Inside a quadcopter's hull a floor carries the battery tray, the electronics and the inner ends of four arm sockets. Measured from the hull's centre, x across and y fore and aft, it rests on a ledge whose inner edge is 320 x 356 mm, inside a wall of about 332 x 368, and must clear bosses that begin 176 mm out on the diagonals. Each socket stands on it with two M3 screws 133 mm out, 10.5 mm either side of the diagonal, and presses down with 340 N at full thrust. Two upright bulkheads, 2 mm thick, meet it from below at y = ±94 with 20 mm tabs at x = ±35. Press-in M3 nuts with 4.2 mm seats go at (±53, ±87) and (-70, ±27). A 90 mm square circuit board below must lift out through the middle, and cables must pass. It stays dry; 40 a year are needed.

The heaviest load lands where the plate is already held: 133 mm out on a diagonal is (94, 94), right over a bulkhead. The plate therefore passes 340 N straight down instead of bending, and 2 mm of phenolic laminate is enough. A flat sheet part suits routing, with no tooling to pay for.

The outline is 330 x 366 mm, which gives 5 mm of bonding width on the ledge and about 1 mm of room to the wall. Its corners are cut square to the diagonals at 174.5 mm, clear of the bosses. The ledge's inner edge lies at about 174.4 mm there, so the bond narrows to almost nothing in the middle of each cut, and the bulkheads close by carry the plate instead. The middle window, 114 x 144 mm, lets the circuit board out; the others pass cables and save mass, all with 5 mm corners for the cutter. The bulkhead slots are 23 x 2.2 mm with round ends, so a square 20 mm tab still enters fully.

The model, in build123d:

```python
"""Deck."""

from build123d import *

Z = Vector(0, 0, 1)
CLEAR = {2: 2.4, 2.5: 2.9, 3: 3.4, 4: 4.5, 5: 5.5}
PLATE = 2


def corners(x, y):
    return [(sx * x, sy * y) for sx in (1, -1) for sy in (1, -1)]


HULL_X = 170
HULL_Y = 188
PLAN_FULL = 0.61  # fullness of a quarter curve: 0.55 is an ellipse, 1 nearly a corner
ARM_ANGLES = (45, 135, 225, 315)
STUB_END = 190
STUB_BOSS_FROM = 176
DECK_INSET = 5
BULKHEAD_Y = 94
BULKHEAD_TABS = (-35, 35)
TAB_W = 20
COLLAR_T = 5
ARM_ROOT = STUB_END + COLLAR_T
SOCKET_SCREWS = [(-10.5, -62), (10.5, -62)]
TRAY_SCREWS, DECK_NUT_SEAT = corners(53, 87), 4.2
SWITCH_SCREWS = [(-70, -27), (-70, 27)]
BASE = (Align.CENTER, Align.CENTER, Align.MIN)
CUT = Mode.SUBTRACT


def facing(at, way=Z):
    """A place whose z points along way."""
    return Plane(tuple(at), z_dir=way).location


def at_z(points, z):
    return [(x, y, z) for x, y in points]


def post(points, way, d, length, mode=Mode.ADD):
    with Locations(*[facing(p, way) for p in points]):
        Cylinder(d / 2, length, align=BASE, mode=mode)


def drill(points, way, d, depth):
    post(points, way, d, depth, CUT)


def both(v):
    return -v, v


def outline(points, plane=Plane.XY):
    """A polygon; a third number rounds that corner."""
    with BuildSketch() as sketch:
        with BuildLine():
            Polyline(*[p[:2] for p in points], close=True)
        make_face()
        for p in points:
            if len(p) > 2:
                fillet(sketch.vertices().sort_by_distance(p[:2])[0], p[2])
    return plane * sketch.sketch


def rounded_box(x, y, radius, z=0):
    return outline([(x[0], y[0], radius), (x[1], y[0], radius), (x[1], y[1], radius), (x[0], y[1], radius)], Plane.XY.offset(z))


def slot(length, width, plane=Plane.XY):
    with BuildSketch(plane) as sketch:
        SlotOverall(length, width)
    return sketch.sketch


def oval(a, b, z=0, y=0, full=PLAN_FULL, weight=1):
    """An oval outline of four quarter curves; a and b are its half widths."""
    quarters = [Edge.make_bezier(*[(sx * a * u, y + sy * b * v, z) for u, v in [(1, 0), (1, full), (full, 1), (0, 1)]], weights=[1, weight, weight, 1]) for sx, sy in corners(1, 1)]
    return Face(Wire(quarters))


SOCKET_HOLES = [tuple(Vector(ARM_ROOT + along, across).rotate(Axis.Z, a))[:2] for a in ARM_ANGLES for across, along in SOCKET_SCREWS]

with BuildPart() as deck:
    extrude(oval(HULL_X - DECK_INSET, HULL_Y - DECK_INSET), PLATE, dir=Z)
    with PolarLocations(STUB_BOSS_FROM - 1.5, 4, ARM_ANGLES[0]):
        Box(20, 120, 10, align=(Align.MIN, Align.CENTER, Align.CENTER), mode=CUT)
    windows = [((-57, 57), (-74, 70)), ((-30, 30), (156, 168)), ((-24, 24), (-168, -103)), ((-60, 60), (101, 121)), ((34, 62), (-122, -103)), ((-72, -32), (-152, -103)),
               ((-104, -80), (6, 32)), ((-104, -80), (-32, -4))]
    windows += [([side * u for u in x], y) for side in (1, -1) for x, y in (((63, 112), (42, 76)), ((63, 112), (-76, -42)), ((120, 152), (-48, 48)), ((120, 146), (55, 76)), ((120, 146), (-76, -55)))]
    for x, y in windows:
        extrude(rounded_box(x, y, 5), PLATE, dir=Z, mode=CUT)
    for x in BULKHEAD_TABS:
        for y in both(BULKHEAD_Y):
            extrude(slot(TAB_W + 3, PLATE + 0.2, Plane((x, y, 0))), PLATE, mode=CUT)
    drill(at_z(SOCKET_HOLES, 0), Z, CLEAR[3], PLATE)
    drill(at_z(TRAY_SCREWS + SWITCH_SCREWS, 0), Z, DECK_NUT_SEAT, PLATE)

result = deck.part
```
